Design the lid of a server power supply's case, 50,000 a year. It closes the case, carries heat away from two heat sinks and keeps the cable bushing in place. Measure x from the rear face, y from the centre and z from the underside.

- The base is 74.2 wide outside, 195 long, its walls 39 high.
- Heat sinks touch the lid at z = 40, with M3 threads at x = 129 and 174.5, y = ±24.5.
- End panels have M3 threads at z = 40 at (5.5, -20.5) and (190.5, -6), and in their sides at x = 7 and 188, z = 33.5, behind the base walls.
- A fan frame 40 wide, centred on y = 10.5, fills x = 0.8 to 28.8 and rises to z = 41.
- The bushing, centred on y = 15, has a groove from x = 194.1 to 195.1; the groove's flat top is at z = 35.95. The harness pulls and twists it. The front end panel, from x = 194.2 to 195, has a notch for the lid there, also centred on y = 15: 21.6 wide and open upward from z = 35.7.
- The chassis lid is at z = 41.5. Screw heads are 5 across and 0.7 high.

Only 1.5 mm lies between the sinks and the chassis lid, and the fan already takes 1.0 of it. The cover is therefore 0.8 galvanised steel, its top at z = 40.8, with every screw head sunk flush.

A progressive die makes it as a shallow channel. The skirts are 12 deep, which leaves 2.2 mm of metal below the countersinks at z = 33.5. The inside width is 74.4, so it slides over the base with 0.1 a side.

The fan comes through a window 41 wide and 30 long, open at the rear edge. A roof over the fan would reach 41.8 and foul the chassis.

At the front a tab 21 wide folds down into the bushing's groove and ends at z = 36, just above its flat top. The bushing then cannot rise or turn. A relief 1 mm wide on each side of the tab lets it bend without tearing the roof.

Four of the six top screws draw the roof onto the sinks for heat.

CAD program (OpenSCAD, mm):

```openscad
// Cover.

$fn = 96;

LENGTH = 195;
WIDTH = 76;
HEIGHT = 40.8;
// gauge and bend radius
SHEET = 0.8;
BEND_R = 1;
RELIEF = 1;
CORNER_R = 0.5;
ROUND = SHEET + BEND_R;
SKIRT = 12;
M3 = 3;
HEAD_RIM = 1;
SEAT_H = 0.45;
SEAT_ANGLE = 90;
REAR_SCREW = [5.5, -20.5];
FRONT_SCREW = [190.5, -6];
SINK_SCREW_X = [129, 174.5];
SINK_Y = 24.5;
TOP_SCREWS = [
    REAR_SCREW,
    FRONT_SCREW,
    for (x = SINK_SCREW_X, y = [-SINK_Y, SINK_Y]) [x, y]
];
SIDE_INSET = 7;
HIGH_Z = 33.5;
SIDE_X = [SIDE_INSET, LENGTH - SIDE_INSET];
EXIT_Y = 15;
EXIT_Z = 28;
EXIT_D = 16;
TAB_W = 21;
TAB_Z = EXIT_Z + EXIT_D / 2;
FAN = 40;
FAN_Y = 10.5;
WINDOW_L = 30;
WINDOW_W = FAN + 1;

root = LENGTH - ROUND - CORNER_R;
// Hole and mouth of the countersink
hole = M3 + 2 * (HEAD_RIM - SEAT_H);
mouth = M3 + 2 * HEAD_RIM;
eps = 0.01;

// Section from the origin with its far top corner rounded; over extends it past the two axes.
module folded(length, height, r, over = 0) {
    polygon([
        [-over, -over],
        [length, -over],
        for (i = [0 : $fn / 4])
            let (a = i * 360 / $fn)
            [length - r + r * cos(a), height - r + r * sin(a)],
        [-over, height]
    ]);
}

// Section centred on the vertical axis, with both top corners rounded.
module folded_both(width, height, r, over = 0) {
    hull()
        for (m = [0, 1])
            mirror([m, 0])
                folded(width / 2, height, r, over);
}

// Cutter for a rounded opening in the top sheet.
module window(length, width) {
    translate([0, 0, HEIGHT - SHEET - eps])
        linear_extrude(SHEET + 2 * eps)
            offset(r = CORNER_R)
                offset(delta = -CORNER_R)
                    square([length, width], center = true);
}

// Cutter for a countersunk hole, going down from z = 0.
module screw_hole() {
    slope = tan(SEAT_ANGLE / 2);
    depth = mouth / 2 / slope;
    translate([0, 0, -SHEET - eps])
        cylinder(d = hole, h = SHEET + 2 * eps);
    translate([0, 0, -depth])
        cylinder(r1 = 0, r2 = mouth / 2 + eps * slope, h = depth + eps);
}

module skirted() {
    translate([0, 0, HEIGHT - SKIRT])
        rotate([90, 0, 90])
            linear_extrude(LENGTH)
                difference() {
                    folded_both(WIDTH, SKIRT, ROUND);
                    folded_both(WIDTH - 2 * SHEET, SKIRT - SHEET, BEND_R, eps);
                }
}

// shuts the bushing in
module tab() {
    translate([root - eps, EXIT_Y, TAB_Z])
        rotate([90, 0, 0])
            linear_extrude(TAB_W, center = true)
                difference() {
                    folded(LENGTH - root + eps, HEIGHT - TAB_Z, ROUND);
                    folded(LENGTH - root - SHEET + eps, HEIGHT - TAB_Z - SHEET, BEND_R, eps);
                }
}

module cover() {
    difference() {
        union() {
            difference() {
                skirted();
                translate([0, FAN_Y, 0])
                    window(2 * WINDOW_L, WINDOW_W);
                translate([LENGTH, EXIT_Y, 0])
                    window(2 * (LENGTH - root), TAB_W + 2 * RELIEF);
            }
            tab();
        }
        for (p = TOP_SCREWS)
            translate([p[0], p[1], HEIGHT])
                screw_hole();
        for (x = SIDE_X, side = [-1, 1])
            translate([x, side * WIDTH / 2, HIGH_Z])
                rotate([-90 * side, 0, 0])
                    screw_hole();
    }
}

cover();
```
